Background: a cross beam is bolted to a seat plate on the inner side of a track frame. The seat stands higher than the frame's top, and this part braces it there.
- The seat's face is flush with the frame's side and rises 34 mm above the frame's top. The frame's corner between them is rounded to 20 mm.
- Two braces share each seat, one in line with each side of the beam. Standing load brings about 1 kN m of bending to the joint.
- A rubber track returns overhead. At its deepest sag its inner face hangs 31 mm above the frame's top.
- The track's steel horns hang lower still, in a lane that begins 42 mm from the seat's face.
- Welded in place, outdoors. 1,600 a year.

The space overhead settles this part. At 30 mm high it passes just under the sagging belt and ends 4 mm below the seat's top edge. Its foot is 36 mm long, which stops 6 mm short of the horns' lane.

The first 20 mm of the foot lies over the frame's rounded corner, so only the last 16 mm bears on flat plate. A shorter brace would soon have nothing to stand on.

I cut it by laser from 10 mm S355, the thickness giving a fillet weld on each side. The top runs level for 26 mm, then slopes down to a toe 8 mm high. The blunt toe leaves metal for the weld to run round, where a sharp point would burn away.

The part in FreeCAD (millimetres):

```python
"""Seat gusset."""

import FreeCAD as App
import Part
from FreeCAD import Vector

FRAME_W = 200
ARCH_W = 128
GUSSET_TOP, GUSSET_H, GUSSET_T = 26, 30, 10
GUSSET_FOOT, GUSSET_TOE = FRAME_W / 2 - ARCH_W / 2, 8  # it ends beside the horns' lane, so that a sagging upper run passes it

z = -GUSSET_T / 2
profile = Part.makePolygon([
    Vector(0, 0, z),
    Vector(GUSSET_FOOT, 0, z),
    Vector(GUSSET_FOOT, GUSSET_TOE, z),
    Vector(GUSSET_TOP, GUSSET_H, z),
    Vector(0, GUSSET_H, z),
    Vector(0, 0, z),
])
gusset = Part.Face(profile).extrude(Vector(0, 0, GUSSET_T))

result = gusset
Part.show(result)
```
